Six 6 mm air hoses and a 7 mm cable run down the front of a robot arm to the gripper's connections and need a cover that comes off for service. Three brackets on the arm, 80.2 mm wide outside, hold M4 nuts in both flanks, 16 mm off the arm's face; measured down from the top pair, the others are at 395 and 747 mm. A plate 68 mm wide with six couplings lies on the cover from 548 to 757 mm, with M3 screws at ±28 mm, 563, 647 and 731 mm down, and its hose elbows reach 23 mm in behind it; a socket above it needs a 22 mm hole at 513 mm and M3 screws 25 mm either side along the arm. At the top the cover enters a hood through an opening 87 mm wide and 31.5 mm high. The arm accelerates at 65 m/s²; 120 a year.

Every gram here is lifted at 65 m/s², so the cover is aluminium: 1.9 mm 5052-H32, about 0.5 kg where steel would weigh three times as much. Laser cutting gives all openings in one go, and two bends make the channel.

The channel's flanks go over the 80.2 mm brackets and are screwed from the sides. At 84 mm outside it would be 80.2 mm wide inside too, and powder of about 0.1 mm on each face would leave 80.0 mm, so it would jam on the brackets. It is therefore 84.6 mm wide outside and 80.8 mm inside, or 80.6 mm once it is coated. That leaves 0.4 mm of play, which the screws draw in, and over 1 mm on each side in the hood's opening. At 30 mm high it passes the hood's opening and leaves 7 mm between the elbows and the arm. Its edges stop 0.5 mm short of the arm's face.

It starts 35 mm above the top screws and ends 758 mm below them. A window 40 mm wide, open at the lower end, lets the elbows screw up against the back of the coupling plate. The plate covers the window by 14 mm on each side, which leaves room for its six screws.

The cut edges are broken by 0.3 mm before powder coating, because hoses and hands touch them.

The part in build123d (millimetres):

```python
"""Hose channel: x across the arm, y up along it, z out from its face; the top screws are at y = -215."""

import math
from itertools import pairwise
from build123d import *

RIGHT = (1, 0, 0)
BACK = (0, 1, 0)
UP = (0, 0, 1)
DOWN = (0, 0, -1)
SIDES = (-1, 1)
CUT = Mode.SUBTRACT
CLEAR = {3: 3.4, 4: 4.5, 5: 5.5, 6: 6.6, 8: 9, 16: 17.5}  # ISO 273, medium
HEAD_BORE = {4: 7.9, 5: 9.5, 6: 11, 8: 14.5}
MEDIUM = 1.9
EDGE_BREAK = 0.3  # on the cut edges of pieces that are too large or too limp for the tumbler: they are brushed before they are coated
CHANNEL_W, CHANNEL_D, CHANNEL_Y = 84.6, 30, (-973, -180)  # 80.6 wide inside once coated, to go over brackets of 80.2
BRACKET_YS = (-215, -610, -962)
BRACKET_HOLE = 16
COUPLING_WINDOW = (20, -766)
COUPLING_SCREWS = [(s * 28, y) for s in SIDES for y in (-778, -862, -946)]
TOOL_SOCKET_Y = -728
TOOL_SOCKET_HOLES = (-25, 25)
TOOL_SOCKET_HOLE = 22


def outline(points):
    """A face inside corners (x, y) or (x, y, radius)."""
    edges, ends = [], []
    for k, corner in enumerate(points):
        at, radius = Vector(*corner[:2]), corner[2] if len(corner) > 2 else 0
        a, b = ((Vector(*points[j % len(points)][:2]) - at).normalized() for j in (k - 1, k + 1))
        half = math.acos(max(-1, min(1, a.dot(b)))) / 2
        reach = radius / math.tan(half)
        ends.append((at + a * reach, at + b * reach))
        if radius:
            edges.append(Edge.make_three_point_arc(ends[-1][0], at + (a + b).normalized() * (radius / math.sin(half) - radius), ends[-1][1]))
    edges += [Edge.make_line(p[1], q[0]) for p, q in zip(ends, ends[1:] + ends[:1]) if (q[0] - p[1]).length > 1e-6]
    face = Face(Wire(edges))
    return face if face.normal_at().Z > 0 else -face


def rectangle(x0, x1, y0, y1, radius=0):
    return [(x0, y0, radius), (x1, y0, radius), (x1, y1, radius), (x0, y1, radius)]


def beside(before, corner, after, by):
    """The corner moved to the right of the way through it, and +1 if the way turns left there."""
    at = Vector(*corner[:2])
    a, b = (at - Vector(*before[:2])).normalized(), (Vector(*after[:2]) - at).normalized()
    moved = at + Vector(a.Y + b.Y, -a.X - b.X) * (by / (1 + a.dot(b)))
    return moved.X, moved.Y, math.copysign(1, a.cross(b).Z)


def folded(line, thickness, radius=None):
    """The section of a sheet that lies to the right of a line; bends have one thickness as inner radius, unless another is given."""
    line = [tuple(2 * a - b for a, b in zip(line[0], line[1])), *line, tuple(2 * a - b for a, b in zip(line[-1], line[-2]))]
    near, far = [], []
    for k in range(1, len(line) - 1):
        x, y, left = beside(*line[k - 1:k + 2], thickness)
        bent, middle = 1 < k < len(line) - 2, (radius or thickness) + thickness / 2
        near.append((*line[k], bent * (middle - left * thickness / 2)))
        far.append((x, y, bent * (middle + left * thickness / 2)))
    return near + far[::-1]


def prism(axis, points, start, end, mode=Mode.ADD):
    """Extrudes an outline along X (corners y, z), Y (x, z) or Z (x, y)."""
    plane, way = {"X": (Plane.YZ, RIGHT), "Y": (Plane.XZ, BACK), "Z": (Plane.XY, UP)}[axis]
    extrude(Pos(Vector(way) * start) * plane.location * outline(points), amount=end - start, dir=way, mode=mode)


def at_z(points, z, about=(0, 0)):
    return [(x + about[0], y + about[1], z) for x, y in points]


def rounds(points, way, diameter, length, mode=Mode.ADD):
    with Locations(*[Plane(p, z_dir=way) for p in points]):
        Cylinder(diameter / 2, length, align=(Align.CENTER, Align.CENTER, Align.MIN), mode=mode)


def holes(points, way, diameter, depth):
    rounds(points, way, diameter, depth, CUT)


def screw_holes(points, way, size, depth, sink=0):
    holes(points, way, CLEAR[size], depth)
    if sink:
        holes(points, way, HEAD_BORE[size], sink)


def break_edges(piece, sheet, size):
    """Both sides of every cut through a sheet, except round holes. With no size, the piece stays as the laser leaves it."""
    solid = piece.part
    square = lambda edge: any(abs(a.dot(b)) < 0.5 for a, b in pairwise(face.normal_at(edge @ 0.5) for face in solid.faces() if edge in face.edges()))
    if size:
        chamfer([e for e in piece.edges() if not e.is_closed and abs(e.length - sheet) > 0.01 and square(e)], size)


edge = EDGE_BREAK

half = CHANNEL_W / 2
with BuildPart() as channel:
    prism("Y", folded([(-half, 0.5), (-half, CHANNEL_D), (half, CHANNEL_D), (half, 0.5)], MEDIUM), *CHANNEL_Y)
    for s in SIDES:
        screw_holes([(s * half, y, BRACKET_HOLE) for y in BRACKET_YS], (-s, 0, 0), 4, MEDIUM)
    prism("Z", rectangle(-COUPLING_WINDOW[0], COUPLING_WINDOW[0], CHANNEL_Y[0] - 10, COUPLING_WINDOW[1], 5), 0, CHANNEL_D, CUT)
    screw_holes(at_z(COUPLING_SCREWS, CHANNEL_D), DOWN, 3, MEDIUM)
    holes([(0, TOOL_SOCKET_Y, CHANNEL_D)], DOWN, TOOL_SOCKET_HOLE, MEDIUM)
    screw_holes([(0, TOOL_SOCKET_Y + y, CHANNEL_D) for y in TOOL_SOCKET_HOLES], DOWN, 3, MEDIUM)
    break_edges(channel, MEDIUM, edge)

result = channel.part
```
